The forearm of a bomb disposal robot is a steel boom that is too thick to enter the wrist joint. Design the slimmer piece that carries on from it. Measure from the boom's open end.

- The boom is a 30 mm square tube with a 2 mm wall, and is empty for at least 200 mm inside. Its roof has two 10 mm holes to weld through, 45 and 90 mm in from the open end. Its underside has a 3 mm vent hole, 232 mm in.
- The wrist's pivot eye is a steel block, 25 mm square. Its rear face stands at 155 mm, 0.5 mm above the boom's centreline.
- A package of 10 kg hangs 415 mm out, and the wrist's 3 kg about 320 mm out.
- There must be no play, as the claw's position depends on it.
- It works outdoors.

Quantity: 25 a year.

The boom is 26 mm wide inside and the eye is 25 mm square. A 25 mm square tube therefore slides into one and meets the other flush, with no machining at all. In S355 it welds to both.

At the boom's end the load is 98 × 0.415 + 29 × 0.32 = 50 Nm. With a 2 mm wall that makes about 40 MPa, so a thicker wall would only add weight at the end of the arm.

The tube is sawn square to 265 mm: 155 outside and 110 inside. The long overlap turns the bending into a pair of forces of about 450 N, and leaves room to weld at the mouth and again deeper in. Welds take up the play that a sliding fit would keep. Lying against the boom's roof, the tube sits 0.5 mm above the centreline, just where the eye is. It needs no vent hole of its own.

The model, in CadQuery:

```python
"""Boom extension, along y from its inner end: the boom's open end is at y = 110, and the boom's centreline at z = -0.5."""

import cadquery as cq

TUBE, TUBE_WALL, TUBE_R = 25, 2, 3
EYE_L = 25  # from a pivot to the tube's end
FORE_L = 690
EXTENSION_Y = 400

size = TUBE
length = FORE_L - EYE_L - EXTENSION_Y
inner = size - 2 * TUBE_WALL

bore = (
    cq.Workplane("XY")
    .box(inner, length, inner, centered=(True, False, True))
    .edges("|Y")
    .fillet(TUBE_R - TUBE_WALL)
)
tube = (
    cq.Workplane("XY")
    .box(size, length, size, centered=(True, False, True))
    .edges("|Y")
    .fillet(TUBE_R)
    .cut(bore)
)

result = tube
```
